Needed 1,000 times a year, this part closes the rear of a belt conveyor on a mobile robot and ties the two side members of its rack together. The members' rear faces lie in one plane and reach from 204 to 247 mm on each side of the centreline, with 9 mm holes at 215 mm, 587 and 635 mm above the floor. The belt turns round a roller less than 5 mm in front of that plane, between heights 598 and 650, and fingers must be kept off it from behind; a push on the rack can send 200 N from one member to the other in either direction, and guide rails above leave room up to 750 mm.

A flat sheet ties, but guards only against fingers that come straight from behind. So the plate, laser-cut from 304, which needs no paint, has one fold, below the belt, where there is room for it. The rest stays flat: the members' faces are already flat, and behind the belt the roller leaves under 5 mm.

The plate is 452 mm wide, so it covers the screw holes with 11 mm of edge. It reaches from 576 to 709 mm: 22 mm past the belt below, and 59 mm over it above. Alone, that is too little for a hand that hooks under the lower edge or over the upper one: its fingertips would reach the belt, which can draw them into the narrowing gap between roller and plate. So the lower edge is folded 85 mm forward under the belt, to 5 mm from the web of the belt tray's rear bearer, which bars the way further on. The fold is 400 mm wide, 25 mm more than the belt on each side, and ends 4 mm short of the members' faces, so that no finger hooks up beside it. An 8 mm notch on the right, lined with edge strip, lets a photo eye's cable down.

Over the belt, a fold would bar the conveyor, which is lowered in after the plate. There the tote stop, which bridges the belt 2 mm above it, must close the gap. Its designer is asked to run its sheet 84 mm further back, to the plate, 400 mm wide and with the same notch, and to turn up its rear edge by 25 mm, with two M5 clinch nuts 240 mm apart and 668 mm above the floor. The plate has the holes for their screws, which go in from behind once the conveyor is in. Until the stop is so lengthened, a hand over the upper edge still reaches the belt, and the belt must not run. Level with the plate's upper edge, a cover would leave 59 mm under its front for the same hand.

The gauge comes from the push. In tension 200 N is nothing, but in compression a thin sheet buckles. Over the 430 mm between screws, a 1.5 mm sheet 133 mm high holds π² × 193,000 × 37.4 / 430² = 385 N, even if its ends are taken as hinged and the fold is left out. A 1 mm sheet would hold 114 N so, and would depend on the fold for the rest.

Four M8 screws, two on each side 48 mm apart, also keep the members from leaning. The upper corners are rounded to 15 mm, where hands pass.

The model, in OpenSCAD:

```openscad
// End plate.

$fn = 96;

CLEAR_5 = 5.5;  // clearance holes, ISO 273
CLEAR_8 = 9;
BEND_R = 1.5;  // inside radius
RACK_REAR = -388;
RACK_T = 1.5;
PLATE_X = 226;
PLATE_Z = [576, 709];
PLATE_R = 15;
FOLD_X = 200;  // between the side members' faces
FOLD_Y = -303;  // up to the rear bearer
eps = 0.1;

PLATE_SCREWS = [for (x = [-215, 215], z = [587, 635]) [x, z]];
STOP_EDGE_SCREWS = [for (x = [-120, 120]) [x, 668]];  // hold the tote stop's upturned rear edge

rear = RACK_REAR - RACK_T;
foot = PLATE_Z[0];
relief = foot + 5;
eye = -332;

function arc(c, r, angles) = [for (a = angles) c + r * [cos(a), sin(a)]];

module plate_outline() {
    corner = 4;
    difference() {
        hull()
            for (s = [-1, 1]) {
                translate([s * (PLATE_X - corner), foot + corner]) circle(corner);
                translate([s * (PLATE_X - PLATE_R), PLATE_Z[1] - PLATE_R]) circle(PLATE_R);
            }
        translate([-FOLD_X - 2, foot - 1])
            square([2 * (FOLD_X + 2), relief - foot + 1]);
    }
}

module fold_section() {
    centre = [rear, foot] + (BEND_R + RACK_T) * [1, 1];
    top = relief + 1;  // runs into the plate
    polygon(concat(
        [[rear, top]],
        arc(centre, BEND_R + RACK_T, [180:3.75:270]),
        [[FOLD_Y, foot], [FOLD_Y, foot + RACK_T]],
        arc(centre, BEND_R, [270:-3.75:180]),
        [[rear + RACK_T, top]]
    ));
}

module cable_slot() {
    r = 3;
    translate([0, 0, foot - eps])
        linear_extrude(RACK_T + 2 * eps)
            hull() {
                for (s = [-1, 1])
                    translate([FOLD_X - 20 + r, eye + s * (4 - r)]) circle(r);
                translate([FOLD_X, eye - 4]) square([5, 8]);
            }
}

module holes(d, row) {
    for (p = row)
        translate([p[0], rear - eps, p[1]])
            rotate([-90, 0, 0])
                cylinder(d = d, h = RACK_T + 2 * eps);
}

difference() {
    union() {
        translate([0, RACK_REAR, 0])
            rotate([90, 0, 0])
                linear_extrude(RACK_T) plate_outline();
        // keeps fingers off the belt from below
        translate([-FOLD_X, 0, 0])
            rotate([90, 0, 90])
                linear_extrude(2 * FOLD_X) fold_section();
    }
    cable_slot();  // for the right photo eye's cable
    holes(CLEAR_8, PLATE_SCREWS);
    holes(CLEAR_5, STOP_EDGE_SCREWS);
}
```
